Please design the tube that pulls a 5C collet shut in an indexing head. The operator also turns it by hand to set the grip, and 25 mm bar passes through it.

Datum is the front end of the spindle's 35 mm bore, rearward positive. The tube runs in that bore and takes the collet's 1.238 in × 20 thread (31.45 × 1.27 mm) at its front. At 101.3 a screw point, 2.5 mm in diameter and reaching in to radius 16, must turn with the tube yet let it slide 0.54 mm. A hardened ring, 35.2 mm bore and 45 mm outside, is pressed on from 113 to 127.3 and pushes the tube rearward with 5 kN. A ball cage of 52 mm diameter ends at 126.3. The hand reaches in around the tube's rear end, inside a hood of 56 mm radius. Nothing may pass 138.

Coolant and chips get in. 1,500 a year.

One piece of C45, turned, milled for the slot and blackened, does all of this; nothing rolls on it, so it stays soft.

The outside is 34.92 mm for the 35 mm bore, and the inside is 27.5 mm, 2.5 mm over the bar. The weakest section is the relief behind the collet thread, where the wall is 1.6 mm. Its 171 mm² carries 5 kN at 29 MPa.

The ring's seat is 35.26 mm, a 0.06 mm press, with a short taper to lead it on. The ring bears against the front of a 66 mm knob, so the pull goes through a shoulder. The knob is 9 mm long, ends at 136.3 and leaves 23 mm around it for the fingers.

For the screw point I mill a slot 8 mm long and 3 mm wide. Its floor at radius 15.7 leaves nearly 2 mm of wall, so the point never meets the bar.

The model, in CadQuery:

```python
"""Draw tube. z runs rearward from its front end, which lies 2 mm (TUBE_X) behind the front end of the spindle's 35 mm bore."""

import cadquery as cq

HEAVY = 0.06
DRAW_THREAD = (31.45, 1.27)
DOG_X = 101.3
CONE_BORE = 35.2
CONE_X = 113
KNOB_D, KNOB_L, KNOB_X = 66, 9, 127.3  # its knurl is drawn plain
TUBE_X, TUBE_D, WORK_BORE, DRAW_THREAD_L, DOG_SLOT, DOG_SLOT_R = 2, 34.92, 27.5, 19, (8, 3), 15.7

INNERMOST = cq.selectors.RadiusNthSelector(0)
OUTERMOST = cq.selectors.RadiusNthSelector(-1)


def half_section(*corners):
    """The half section of a round piece from its corners (diameter, z)."""
    return cq.Workplane("XZ").polyline([(d / 2, z) for d, z in corners]).close()


thread, seat, knob = DRAW_THREAD[0], round(CONE_X) + 1 - TUBE_X, KNOB_X - TUBE_X
tube = (
    half_section((thread, 0), (TUBE_D, 0), (TUBE_D, seat - 1), (CONE_BORE + HEAVY, seat), (CONE_BORE + HEAVY, knob),
                 (KNOB_D, knob), (KNOB_D, knob + KNOB_L), (WORK_BORE, knob + KNOB_L), (WORK_BORE, DRAW_THREAD_L + 3),
                 (thread + 0.2, DRAW_THREAD_L + 3), (thread + 0.2, DRAW_THREAD_L), (thread, DRAW_THREAD_L))
    .revolve(360, (0, 0, 0), (0, 1, 0))
    .edges(OUTERMOST).chamfer(1)
    .faces(">Z").edges(INNERMOST).chamfer(1)
    .faces("<Z").edges(INNERMOST).chamfer(0.3)
    .faces("<Z").edges(OUTERMOST).chamfer(0.4)
)
dog_slot = cq.Workplane("YZ", origin=(-DOG_SLOT_R, 0, DOG_X - TUBE_X)).slot2D(*DOG_SLOT, angle=90).extrude(-3)

result = tube.cut(dog_slot)
```
